Carries a chain sprocket beside a motorcycle wheel's hub on a slow field robot. Twenty a year.

- Datum: the hub's end face, 88 mm across, with four M8 threads on a 68 mm circle.
- In that face, a 42 mm bearing bore is open for 3 mm before the bearing starts.
- Sprocket: 7.2 mm thick, bore 50 mm, four 8.4 mm holes on the same circle. Its near face must lie 25.4 mm from the datum.
- A fixed 25.4 mm spacer tube passes through the centre and must not be touched.
- The part turns inside a 92.9 mm hole in a fork plate.
- Torque up to 150 N m either way; chain pull up to 2.5 kN.
- Mud and water. The wheel must come off sideways with little travel.

Torque passes by friction under four long M8 screws that clamp sprocket, carrier and hub together. Each needs to hold 150 / 0.034 / 4 = 1.1 kN at the bolt circle. The carrier is therefore a plain thick ring, 25.4 mm between its faces, turned from 88.9 mm bar. That diameter covers the hub's face and leaves 2 mm all round in the fork plate.

Two pilots keep the sprocket true to the wheel, so the screws don't have to. One, 41.86 mm across and 2.5 mm long, enters the bearing bore and stops 0.5 mm short of the bearing. Being short, it lets the wheel slip off sideways. The other, 49.94 mm across and 6 mm long, centres the sprocket and stays below its outer face.

The 27 mm bore clears the fixed spacer by 0.8 mm. Four 8.4 mm holes pass the screws. 6061 keeps this solid ring near 0.4 kg, and it is anodised against mud.

The model, in build123d:

```python
"""Sprocket carrier."""

import math
from build123d import *

WHEEL_HALF = 55
FORK_OUT = 100
FORK_T = 2.28
STRIP_W = 25.4
FORK_IN = FORK_OUT - STRIP_W - 2 * FORK_T
FORK_MID = (FORK_OUT + FORK_IN) / 2
CHAIN_U = FORK_MID - 1
TOOTH_W = 7.2
CARRIER_D, CARRIER_PILOT, CARRIER_BORE, CARRIER_BOLTS = 88.9, 50, 27, 68
Z = Vector(0, 0, 1)
ON_FOOT = (Align.CENTER, Align.CENTER, Align.MIN)
CUT = Mode.SUBTRACT


def sin(angle):
    return math.sin(math.radians(angle))


def cos(angle):
    return math.cos(math.radians(angle))


def polar(r, angle):
    return (r * cos(angle), r * sin(angle))


def rods(spots, along, d, length, mode=Mode.ADD):
    with Locations(*[Plane(spot, z_dir=along) for spot in spots]):
        Cylinder(d / 2, length, align=ON_FOOT, mode=mode)


def bores(spots, along, d, depth):
    rods(spots, along, d, depth, CUT)


def outline(points, plane=Plane.XY, radius=0):
    with BuildSketch(plane) as sketch:
        with BuildLine():
            Polyline(*points, close=True)
        make_face()
        if radius:
            fillet(sketch.vertices(), radius)
    return sketch.sketch


def half_section(*points):
    """A turned piece's half section, as (radius, z)."""
    return outline(points, Plane.XZ)


CARRIER_HOLES = [polar(CARRIER_BOLTS / 2, angle) for angle in (45, 135, 225, 315)]
CARRIER_L = CHAIN_U - TOOTH_W / 2 - WHEEL_HALF

bore, hub, pilot, end = CARRIER_BORE / 2, 20.93, CARRIER_PILOT / 2 - 0.03, CARRIER_L + 6
with BuildPart() as part:
    revolve(half_section((bore, -2.5), (hub - 0.5, -2.5), (hub, -2), (hub, 0), (CARRIER_D / 2, 0), (CARRIER_D / 2, CARRIER_L), (pilot, CARRIER_L), (pilot, end - 0.5), (pilot - 0.5, end), (bore, end)), Axis.Z)
    bores(CARRIER_HOLES, Z, 8.4, CARRIER_L)

result = part.part
```
